Please draw the small red marker lens for the corners of our survey vehicle, two in front and two behind, so 120 a year.

It sits in an open-ended vertical slot in a plastic nose. The slot is 16.8 mm wide, and its flat floor is 12 mm behind the foremost line of the nose. A 5 mm red LED comes out of a 7 mm hole in the floor on the slot's middle line; it stands 8 mm proud, and its 5.8 mm collar stays behind the floor. The hole doesn't grip the LED, so the lens has to hold it. The floor reaches 13 mm above the LED's axis and about 8 below. People have to notice the light from ahead and somewhat from the side. It sees spray, hosing and sunlight, and carries no load. It isn't meant to come out again.

A lens has to pass light, which rules out sintered nylon. At 120 small pieces a year a mould isn't worth it, so I print it in clear red resin. Bare, that resin yellows and turns brittle in sunlight, so after its final cure the lens gets a clear UV-blocking lacquer on every face that stays in view. The hole, and the back where it meets the slot's floor, are masked, so that the glue there grips bare resin.

It is a solid block, 16 mm wide, which leaves 0.4 mm a side in the slot for lacquer and glue. From the floor it stands 14 mm out, 2 mm beyond the nose, so some light leaves sideways. It is 25 mm high, from 12 below the LED's axis to 13 above.

In side view the front is bevelled above and below and its corners are rounded, so water runs off and nothing catches.

The back has one blind hole, 5.2 mm wide and 9 deep. The LED goes in with 0.1 mm all round and 1 mm at its tip, and 5 mm of resin remains in front of it. It is glued in with clear two-part glue, its collar against the lens's back, before the lens goes into the slot; a glue that sets by UV light wouldn't cure behind the lacquer.

The part in FreeCAD (millimetres):

```python
"""Corner lens, printed in clear red resin and lacquered against sunlight."""

import FreeCAD as App
import Part
from FreeCAD import Vector

LENS_W = 16

# x and z of the outline; a third number rounds that corner
points = [(0, -12), (6, -12, 3), (14, -4, 5), (14, 5, 5), (5, 13, 3), (0, 13)]

corners = [Vector(p[0], -LENS_W / 2, p[1]) for p in points]
outline = Part.Face(Part.makePolygon(corners + corners[:1]))
lens = outline.extrude(Vector(0, LENS_W, 0))

for x, z, radius in [p for p in points if len(p) == 3]:
    edges = [e for e in lens.Edges if e.CenterOfMass.distanceToPoint(Vector(x, 0, z)) < 0.01]
    lens = lens.makeFillet(radius, edges)

lens = lens.cut(Part.makeCylinder(5.2 / 2, 9, Vector(0, 0, 0), Vector(1, 0, 0)))

result = lens
Part.show(result)
```
